This piece carries the output bearings of a small geared motor and bolts it to the machine. Measure from its rear face.

- Rear: a toothed ring, 38 mm across flats, enters with a 30 mm spigot 2 mm long. Eight M2 screws on a 34 mm circle, the first at 22.5°, reach 4.5 mm in.
- Bearings: two, 17 x 26 x 5, at 7 to 12 and 23.5 to 28.5 mm. Touch the outer rings only outside 23.1 mm diameter. An M28 x 0.75 ring clamps them from behind; its thread lies at 2.8 to 6.4 mm.
- Front: the mounting face is at 31.5 mm, with four M4 screws from the front on a 48 mm circle at 45°. A ring 22.05 mm across is pressed 2.5 mm into it.

The gear's module is 0.14 mm, so spigot and bearings must run true. Loads: 11 N m, 200 N inward, 180 N across at 19 mm ahead of the face. Flange at most 48 mm square. 3,000 a year.

True running decides the process. The 30 mm register, the M28 thread and the 26 mm bearing seat are all turned from the rear in one chucking, so no second clamping can shift them. Nearly every face is turned, so a casting die would save little; I take 6061-T6 bar.

The neck is 38 mm round, flush with the ring's flats. That leaves 1 mm of metal on each side of the M2 threads beside the register, and 6 mm round the bearings. The seat ends at a shoulder bored 23.3 mm, which touches only the outer ring. A 1.3 mm relief between thread and seat lets the tool run out.

The flange is 43 mm square with 5 mm corners, leaving 2.3 mm outside the M4 holes. At 8.5 mm thick it gives the screws two diameters of thread. The 22 mm front bore grips the pressed ring by 0.05 mm.

CAD program (FreeCAD, mm):

```python
"""Gear housing. From the neck's rear face (z = 0): register for the toothed ring, thread for the lock ring, bearing seat 26 H6, flange."""

from math import cos, radians, sin, tan

import FreeCAD as App
import Part
from FreeCAD import Vector

REAR_LENGTH, STACK_LENGTH, FRONT_LENGTH, RING_LENGTH = 13.5, 15, 10.5, 18.5
NECK_D, NECK_LENGTH, NECK_FILLET = 38, 23, 0.4
FLANGE, FLANGE_LENGTH, FLANGE_CORNER, FLANGE_CHAMFER = 43, 8.5, 5, 0.6
MOUNT_THREAD, MOUNT_CIRCLE = 4, 48  # four M4 in the flange
EDGE, LEAD_IN = 0.3, 0.4  # broken edges; chamfers at bores and spigots
X_STACK = REAR_LENGTH
X_FRONT = X_STACK + STACK_LENGTH
X_GEAR = X_FRONT + FRONT_LENGTH
X_NECK = X_GEAR + RING_LENGTH
X_FLANGE = X_NECK + NECK_LENGTH
X_FACE = X_FLANGE + FLANGE_LENGTH
RING_SPIGOT_D = 30
RING_SPIGOT = 2
HOUSING_SCREW = 2
HOUSING_SCREW_COUNT = 8
HOUSING_SCREW_R = 17
HOUSING_THREAD_DEPTH = 5.5
HOUSING_DRILL_DEPTH = 7
OUTPUT_BEARING = (17, 26, 5)  # 6803 2RS, a pair in O arrangement
OUTER_ABUTMENT = 23.3
SPACER_LENGTH = 11.5
BORE_THREAD = 28
BORE_THREAD_RELIEF = 1.3
SHOULDER_RECESS = 0.5
PILOT_SEAT_D = 22
PILOT_SEAT_LENGTH = 2.5
X_SHOULDER = X_FACE - PILOT_SEAT_LENGTH - SHOULDER_RECESS
X_OUTPUT_BEARINGS = X_SHOULDER - 2 * OUTPUT_BEARING[2] - SPACER_LENGTH


def polar(r, angle):
    return r * cos(radians(angle)), r * sin(radians(angle))


def half_section(points):
    """The (r, z) outline of a turned piece."""
    return Part.Face(Part.makePolygon([Vector(r, 0, z) for r, z in points + points[:1]]))


def drill_shape(d, depth, mouth_d, mouth_depth):
    """A blind hole that runs from z = 0 toward -z and ends in the drill's point; its mouth is tapped or reamed."""
    section = half_section([(0, 0), (mouth_d / 2, 0), (mouth_d / 2, -mouth_depth), (d / 2, -mouth_depth), (d / 2, -depth), (0, -depth - d / 2 / tan(radians(59)))])
    return section.revolve(Vector(0, 0, 0), Vector(0, 0, 1), 360)


def tapped_hole(d, drilled, tapped):
    return drill_shape(d - PITCH[d], drilled, d, tapped)


PITCH = {2: 0.4, 2.5: 0.45, 3: 0.5, 4: 0.7}
CORNERS = [45 + 90 * k for k in range(4)]
HOUSING_SCREWS = [polar(HOUSING_SCREW_R, (k + 0.5) * 360 / HOUSING_SCREW_COUNT) for k in range(HOUSING_SCREW_COUNT)]
MOUNT_HOLES = [polar(MOUNT_CIRCLE / 2, a) for a in CORNERS]
HOUSING_LENGTH = NECK_LENGTH + FLANGE_LENGTH
REGISTER, SEAT_MOUTH, SHOULDER = RING_SPIGOT + 0.3, X_OUTPUT_BEARINGS + EDGE - X_NECK, X_SHOULDER - X_NECK
BORE_THREAD_END, PILOT_FLOOR = SEAT_MOUTH - BORE_THREAD_RELIEF, SHOULDER + SHOULDER_RECESS
BORE_RELIEF_D = BORE_THREAD + 0.3

neck, register, thread, relief = NECK_D / 2, RING_SPIGOT_D / 2, BORE_THREAD / 2, BORE_RELIEF_D / 2
seat, shoulder, front = OUTPUT_BEARING[1] / 2, OUTER_ABUTMENT / 2, PILOT_SEAT_D / 2

flange = Part.makeBox(FLANGE, FLANGE, FLANGE_LENGTH, Vector(-FLANGE / 2, -FLANGE / 2, NECK_LENGTH))
flange = flange.makeFillet(FLANGE_CORNER, [e for e in flange.Edges if e.BoundBox.ZLength > FLANGE_LENGTH / 2])
flange = flange.makeChamfer(FLANGE_CHAMFER, [e for e in flange.Edges if e.BoundBox.ZLength < FLANGE_LENGTH / 2])

turned_neck = half_section([(0, 0), (neck - EDGE, 0), (neck, EDGE), (neck, NECK_LENGTH), (0, NECK_LENGTH)]).revolve(Vector(0, 0, 0), Vector(0, 0, 1), 360)
housing = flange.fuse(turned_neck).removeSplitter()
housing = housing.makeFillet(NECK_FILLET, [e for e in housing.Edges if isinstance(e.Curve, Part.Circle)
                                           and abs(e.Curve.Radius - neck) < 1e-4 and abs(e.Curve.Center.z - NECK_LENGTH) < 1e-4])

bore = half_section([(0, 0), (register + EDGE, 0), (register, EDGE), (register, REGISTER), (thread, REGISTER), (thread, BORE_THREAD_END),
                     (relief, BORE_THREAD_END), (relief, SEAT_MOUTH), (seat + EDGE, SEAT_MOUTH), (seat, SEAT_MOUTH + EDGE),
                     (seat, SHOULDER), (shoulder, SHOULDER), (shoulder, PILOT_FLOOR), (front, PILOT_FLOOR),
                     (front, HOUSING_LENGTH - LEAD_IN), (front + LEAD_IN, HOUSING_LENGTH), (0, HOUSING_LENGTH)]).revolve(Vector(0, 0, 0), Vector(0, 0, 1), 360)
housing = housing.cut(bore)

screw_hole = tapped_hole(HOUSING_SCREW, HOUSING_DRILL_DEPTH, HOUSING_THREAD_DEPTH).rotated(Vector(0, 0, 0), Vector(1, 0, 0), 180)
for x, y in HOUSING_SCREWS:
    housing = housing.cut(screw_hole.translated(Vector(x, y, 0)))
for x, y in MOUNT_HOLES:
    housing = housing.cut(Part.makeCylinder(MOUNT_THREAD / 2, FLANGE_LENGTH, Vector(x, y, NECK_LENGTH)))

result = housing
Part.show(result)
```
